Please design the plate that carries the outer bearing of a track's drive sprocket on a dredging robot. Take the sprocket's axis as datum.

The plate is welded edge-on to the rear face of the track beam's end plate. That face is 197 mm ahead of the axis and reaches from 44 mm above it to 88 mm below. The round bearing housing has a spigot 70 mm in diameter and 10 mm long, which goes through your plate. Its 120 mm flange lies on the outboard face and is welded there. The housing is bored to size afterwards.

The rubber track passes above, below and behind, 118 mm from the axis. Allow for 4 kN at the axis, in any direction in the plate's plane. It runs in sludge and is painted. We need 120 a year.

This is a cantilever in its own plane, so its height at the root matters most. I make it from 10 mm S355, laser-cut. The spigot's length sets that thickness, so its end finishes flush.

At the root the plate is 104 mm high, from 36 mm above the axis to 68 below, inside the end plate's face. The stress there is 4,000 × 197 / (10 × 104² / 6) = 44 MPa.

Round the axis the outline is an arc of 68 mm radius. That leaves an 8 mm ledge beyond the 120 mm flange for a fillet weld, and 50 mm to the track. The hole is 70.3 mm, so the spigot drops in with 0.3 mm play. It needs no machining, because the housing gets its true bore after welding.

CAD program (build123d, mm):

```python
"""Bearing plate."""

from build123d import *

LUG = 10
SLIP = 0.3  # play of a piece that is welded into a cut hole
WHEEL_R, BAND, TREAD = 118, 16, 16
WHEEL_Z = WHEEL_R + BAND + TREAD
SPROCKET_Y = 712
BEAM_TOP = 186
BEAM_REAR = 505
DRIVE_PLATE_R = 68
HOUSING_NOSE = 70


def drive_plate_outline():
    """Reaches from the beam's end plate round the sprocket's axis."""
    root = BEAM_REAR + LUG - SPROCKET_Y
    with BuildSketch() as outline:
        with BuildLine():
            Polyline((0, DRIVE_PLATE_R), (-70, DRIVE_PLATE_R), (root, BEAM_TOP - WHEEL_Z), (root, -DRIVE_PLATE_R), (0, -DRIVE_PLATE_R))
            ThreePointArc((0, -DRIVE_PLATE_R), (DRIVE_PLATE_R, 0), (0, DRIVE_PLATE_R))
        make_face()
    return outline.sketch


with BuildPart() as plate:
    extrude(drive_plate_outline(), amount=LUG, dir=(0, 0, 1))
    Hole((HOUSING_NOSE + SLIP) / 2)

result = plate.part
```
